This is the face with which a robot's vacuum gripper touches cartons of 310 × 135 mm, up to 18 kg, whose tops are uneven and carry tape. It is glued under a flat aluminium sheet of 144 × 268 mm, which feeds air through 28 small holes at ±15 and ±45 mm across and ±15, ±45, ±75 and ±105 mm along from its centre, without the four nearest the centre, and which has a 38 mm opening in the middle for a key. The vacuum is 63 kPa, the pad wears and gets replaced, and each of the 100 grippers built a year has one.

The openings and the foam round them must stay within the carton's 135 mm, or the outer ones would leak on every lift. I make it 130 × 254 mm.

The feed holes are 30 mm apart. Openings of 24 mm round them leave 6 mm walls between neighbours and at least 8 mm at the edge, so each seals on its own. Together they hold 28 × 452 mm² × 0.063 MPa = 797 N, against 177 N for the carton, which leaves room for acceleration and for openings that tape or a flap keeps from sealing.

Foam 15 mm thick closes over tape and bulges where a hard lip would leak. Single rubber cups would do that too, but they would be 28 parts to fit and replace. One flat piece is knife-cut from sheet, with no mould, and is glued on. The 38 mm hole in the middle continues the sheet's, so the gripper comes off without tearing the pad.

CAD program (CadQuery, mm):

```python
"""Foam pad."""

import math
import cadquery as cq


def both(*values):
    return sorted({s * v for v in values for s in (-1, 1)})


FOAM = (130, 254, 15)
SUCKER = 24
SUCTION_SPOTS = [(x, y) for x in both(15, 45) for y in both(15, 45, 75, 105) if math.hypot(x, y) > 40]
COLUMN = 36

# drawn at its free thickness; the vacuum squeezes it by a quarter
foam = (
    cq.Workplane("XY")
    .box(*FOAM, centered=(True, True, False))
    .edges("|Z")
    .fillet(10)
    .faces(">Z")
    .workplane(origin=(0, 0, FOAM[2]))
    .pushPoints(SUCTION_SPOTS)
    .hole(SUCKER)
    .faces(">Z")
    .workplane(origin=(0, 0, FOAM[2]))
    .hole(COLUMN + 2)
)

result = foam
```
